Between a cleaning robot's top cover and its body runs a visible band, which also frames the camera. Measure from the centre of the sloping top panel, heights normal to it. The upper seam, against the cover, lies 17 mm down at 215 forward, 34 down at the centre and 53 down at 100 back, and meets the lower seam near 120 back. The lower seam lies 88 down at the centre and rises 0.084 mm per mm toward the back; the body there is about 403 wide. The top panel is 320 wide. The cover offers four 8 mm bosses with 2.9 mm pilot holes, facing down: 132 each side, 140 forward, 23 down; and 148 each side, 10 back, 36.5 down. A camera housing, 147 to 148 wide, fills the front from 78.5 down to the upper seam. With its camera it weighs about 0.2 kg. Expect knocks and splashes. 4,000 a year.

The band has to look like one surface with the cover while it spreads from the panel's width to the body's. I mould it in PC-ABS, tough enough for knocks, with a 3 mm wall. It is a horseshoe, open at the back, where the two seams meet.

The surface only widens on its way down, so it comes off a core without slides. The camera opening would spoil that if it were a closed window. I let it run out through the upper edge as a notch, and the cover closes it from above.

Four tabs, 14 mm wide and 2.5 mm thick, reach inward under the cover's bosses. Thread-forming 3.5 mm screws go up through 3.9 mm holes, so none shows from outside. The upper edge stays 0.2 mm short of the nominal seam for an even joint. A flat rim, 5 mm high, runs round the foot, so the joint to the body reads as a clean line.

CAD program (CadQuery, mm):

```python
"""Shoulder."""

import math
import cadquery as cq

SIDES = (1, -1)
FAR = 700
WALL = 3
TAPPING_CLEAR = 3.9
DECK_PLAN = [(36, -221), (95, -211), (132, -187), (148, -125), (159, -25), (163, 71), (151, 145), (108, 194), (44, 216)]
SEAM_PLAN = [(46, -234), (115, -221), (170, -195), (185, -131), (198, -26), (204, 77), (194, 164), (143, 228), (55, 260)]
SEAM_Z = 459.5
SEAM_SLOPE = 0.25
DECK_Z, DECK_TILT = 549.5, math.radians(9.25)
DECK = cq.Plane((0, 0, DECK_Z), (1, 0, 0), (0, -math.sin(DECK_TILT), math.cos(DECK_TILT)))  # frame of the head: z = 0 is the top of the deck
FLARE_NOSE = (0, 0.03, 0.065, 0.1, 0.145, 0.2, 0.28, 0.4, 0.6, 0.84, 1)  # how far the shoulder has spread, deck to seam
FLARE_TAIL = (0, 0.04, 0.09, 0.16, 0.25, 0.36, 0.5, 0.65, 0.8, 0.92, 1)
RIM = 5
BROW_LINE = [(-270, -15), (-215, -17), (-120, -23), (0, -34), (70, -42), (100, -53), (130, -84)]  # seam under the top cover: y, z in the head's frame
BROW_SCREWS = [(s * x, y, z) for s in SIDES for x, y, z in ((132, -140, -23), (148, 10, -36.5))]
BROW_TAB = (14, 2.5)
EYE_HALF = (73.4, 74.2)
EYE_Z = (-78.5, -17)


def block(x, y, z):
    """A box between two values on each axis."""
    corner = (min(x), min(y), min(z))
    return cq.Workplane("XY", origin=corner).box(abs(x[1] - x[0]), abs(y[1] - y[0]), abs(z[1] - z[0]), centered=False)


def both(half):
    """A symmetric outline from its +x half."""
    return half + [(-x, y) for x, y in half[::-1]]


def about(middle, size):
    return middle - size / 2, middle + size / 2


def outline(plan):
    """Points round a plan, each with its outward normal."""
    c, out = both(plan), []
    for i in range(len(c)):
        four = [c[(i + k - 1) % len(c)] for k in range(4)]
        for t in (0, 1 / 3, 2 / 3):
            weights = ((1 - t) ** 3, 3 * t**3 - 6 * t * t + 4, -3 * t**3 + 3 * t * t + 3 * t + 1, t**3)
            rates = (-((1 - t) ** 2), 3 * t * t - 4 * t, -3 * t * t + 2 * t + 1, t * t)
            x, y, dx, dy = (sum(w * p[k] for w, p in zip(ws, four)) / 6 for ws in (weights, rates) for k in (0, 1))
            out.append((cq.Vector(x, y, 0), cq.Vector(dy, -dx, 0).normalized()))
    return out


def ring(points, z, slope=0):
    """A smooth closed curve through points, in two halves, laid on a plane that rises along y."""
    n = len(points)
    spot = lambda k: cq.Vector(points[k % n].x, points[k % n].y, z + slope * points[k % n].y)
    way = lambda k: ((spot(k + 1) - spot(k - 1)) * 8 - spot(k + 2) + spot(k - 2)) * (1 / 12)
    spans = (range(n // 2 + 1), range(n // 2, n + 1))
    return cq.Wire.assembleEdges(
        [cq.Edge.makeSpline([spot(k) for k in s], tangents=[way(s[0]), way(s[-1])], parameters=list(s), scale=False) for s in spans]
    )


def blend(a, b, shares):
    return [(p[0] + (q[0] - p[0]) * t, p[1] + (q[1] - p[1]) * t) for p, q, t in zip(a, b, shares)]


def plan_ring(plan, z, inset=0, slope=0):
    return ring([p - n * inset for p, n in outline(plan)], z, slope)


def seam_z(y):
    return SEAM_Z + SEAM_SLOPE * y


def head_seam():
    """Height and slope of the seam's plane in the head's frame."""
    a, b = (in_head((0, y, seam_z(y))) for y in (0, 100))
    slope = (b.z - a.z) / (b.y - a.y)
    return a.z - slope * a.y, slope


def in_head(point):
    return DECK.toLocalCoords(cq.Vector(*point))


def head_body(inset):
    """The shoulder, flaring from deck to rim. With an inset it runs on past the seam."""
    low, slope = head_seam()
    seam = [in_head((x, y, seam_z(y))).toTuple()[:2] for x, y in SEAM_PLAN]
    tailward = [min(max((y + 150) / 250, 0), 1) for _, y in DECK_PLAN]
    grid = [outline(blend(DECK_PLAN, seam, [a + (b - a) * t for t in tailward])) for a, b in zip(FLARE_NOSE, FLARE_TAIL)]
    planes = [(-WALL + (low + RIM + WALL) * k / 10, slope * k / 10) for k in range(len(grid))]
    rings = []
    for k, row in enumerate(grid):
        i, j = max(k - 1, 0), min(k + 1, len(grid) - 1)
        leans = [
            (b - a).dot(n) / (planes[j][0] - planes[i][0] + (planes[j][1] - planes[i][1]) * p.y)
            for (p, n), (a, _), (b, _) in zip(row, grid[i], grid[j])
        ]
        rings.append(ring([p - n * inset * math.hypot(1, lean) for (p, n), lean in zip(row, leans)], *planes[k]))
    foot = plan_ring(seam, low - inset, inset - 0.15, slope)
    lofts = cq.Solid.makeLoft(rings), cq.Solid.makeLoft([rings[-1], foot], True)
    sides = [face for part in lofts for face in part.Faces() if face.geomType() != "PLANE"]
    skin = cq.Shell.makeShell([cq.Face.makeFromWires(rings[0]), *sides, cq.Face.makeFromWires(foot)])
    return cq.Workplane(obj=cq.Solid.makeSolid(skin).fix())


def head_room(inset):
    roof = cq.Workplane("XY", origin=(0, 0, -WALL - inset)).box(FAR, FAR, 20, centered=(True, True, False))
    return head_body(inset).cut(roof)


def above_brow(lift):
    """All that lies above the seam between top cover and shoulder."""
    seam = [(y + lift, z + lift) for y, z in BROW_LINE]
    return (
        cq.Workplane("YZ")
        .spline(seam)
        .lineTo(140, -150)
        .lineTo(400, -150)
        .lineTo(400, 100)
        .lineTo(seam[0][0], 100)
        .close()
        .extrude(300, both=True)
    )


# The camera opening from the front.
eye = (
    cq.Workplane("XZ", origin=(0, -250, 0))
    .polyline(both([(EYE_HALF[0], EYE_Z[0]), (EYE_HALF[1], EYE_Z[1] + 8)]))
    .close()
    .extrude(-50)
    .edges("|Y")
    .fillet(3.5)
)

shoulder = head_body(0).cut(head_room(WALL))

tab_limit = head_body(1.5)
for x, y, z in BROW_SCREWS:
    tab, step = (
        block((x + math.copysign(1, x) * start, x + math.copysign(40, x)), about(y, BROW_TAB[0]), (z - BROW_TAB[1], top))
        for start, top in ((-7, z), (5, z + 5))
    )
    shoulder = shoulder.union(tab.union(step).intersect(tab_limit))

shoulder = shoulder.cut(above_brow(-0.2)).cut(eye)

for screw in BROW_SCREWS:
    shoulder = shoulder.cut(cq.Workplane("XY", origin=screw).circle(TAPPING_CLEAR / 2).extrude(-WALL))

result = shoulder
```
